A potting machine's 10 mm aluminium table lies on a frame of 40 x 40 x 2 steel tube. Its screws fall beside the tube, so something on the frame must take them.

- Datum: the tube's inner side face and its top face. The edge between them is rounded to 3 mm.
- Screw: M8 x 18 from above through the table; its axis is 43 mm from the side face.
- The table rests on the tube's top face and must also bear at the screw.
- Load: 220 N upward at the screw when the machine's bridge brakes hard, many times a minute.
- A 15 mm wide belt runs past two of the four places. Its near edge is 12.5 mm beyond the screw axis, and it lies at least 21 mm below the tube's top.
- Indoors, with some spilt resin.
- 480 a year.

The screw pulls on a short cantilever. A flat steel plate welded by its end to the tube is strong enough itself, but the tube's thin wall is not, so two ribs stand under the plate. S235 welds readily to the frame. Plate and ribs are laser-cut, and the M8 thread is drilled and tapped in a jig.

The plate is 8 mm thick and 40 mm wide. At the weld, 220 N × 43 mm is 9.5 N m on a section modulus of 40 × 8² / 6 = 427 mm³, or 22 MPa, which is low enough for the plate under repeated braking, even without the ribs. The thickness also sets the thread: an M8 x 18 screw through a 10 mm table leaves 8 mm, and the plate uses all of it.

The plate alone overloads the tube. If the tube's side and top walls share the moment over the plate's 40 mm, each takes 4.7 N m on 40 × 2² / 6 = 27 mm³, or about 180 MPa, some three times the 60 MPa or so that the edge of a weld stands for millions of brakings. So two ribs of 5 mm steel stand under its long edges, welded to plate and tube with 3 mm fillets, 30 mm out from the tube and down to 37 mm below its top, where the tube's flat side ends. They carry the pull to the tube's lower edge, where it is only 9.5 N m / 29 mm = 330 N for both. It acts 2 mm from the middle of the tube's bottom wall, and so bends the wall with 330 N × 2 mm = 0.66 N m. Each rib is 11 mm wide there with its welds, so the two have 22 × 2² / 6 = 15 mm³, which makes about 45 MPa. The ribs' tips are 5 mm blunt, so that welding doesn't burn them away. The ribs end 13 mm short of the screw's axis, and stay clear of screw and belt.

The top lies flush with the tube, so the table is not bent when the screw is tightened. The weld fills the groove that the tube's rounded edge leaves at the plate's end, and is ground flush. The plate ends 14 mm beyond the screw axis. That reaches 1.5 mm over the belt's edge, but its underside is still 13 mm above the belt. The two free corners are rounded to 5 mm.

The part in CadQuery (millimetres):

```python
"""Table pad. Stands out from the frame's tube, flush with its top, with two ribs under it.

The origin is the screw's axis at the top face; the tube's side face lies at x = -43.
"""

import cadquery as cq

TUBE = 40
PLATE_T = 8  # thickness of the plate
RIB_T, RIB_L, RIB_DEPTH, RIB_TIP = 5, 30, 37, 5  # ribs: thickness, reach from the tube, depth below its top, blunt tips
HOUSING_X = 75
TABLE_SCREW_U = 8

reach = HOUSING_X + TABLE_SCREW_U - TUBE

plate = (
    cq.Workplane("XY")
    .moveTo(-reach, -20)
    .lineTo(14, -20)
    .lineTo(14, 20)
    .lineTo(-reach, 20)
    .close()
    .extrude(-PLATE_T)
    .edges("|Z and >X")
    .fillet(5)
)

result = plate
for y in (RIB_T / 2 - 20, 20 - RIB_T / 2):  # the ribs' middles, under the plate's long edges
    rib = (
        cq.Workplane("XZ", origin=(0, y, 0))
        .polyline([
            (-reach, -PLATE_T),
            (RIB_L - reach, -PLATE_T),
            (RIB_L - reach, -PLATE_T - RIB_TIP),
            (RIB_TIP - reach, -RIB_DEPTH),
            (-reach, -RIB_DEPTH),
        ])
        .close()
        .extrude(RIB_T / 2, both=True)
    )
    result = result.union(rib)

result = result.cut(cq.Workplane("XY").circle(8 / 2).extrude(-PLATE_T))
```
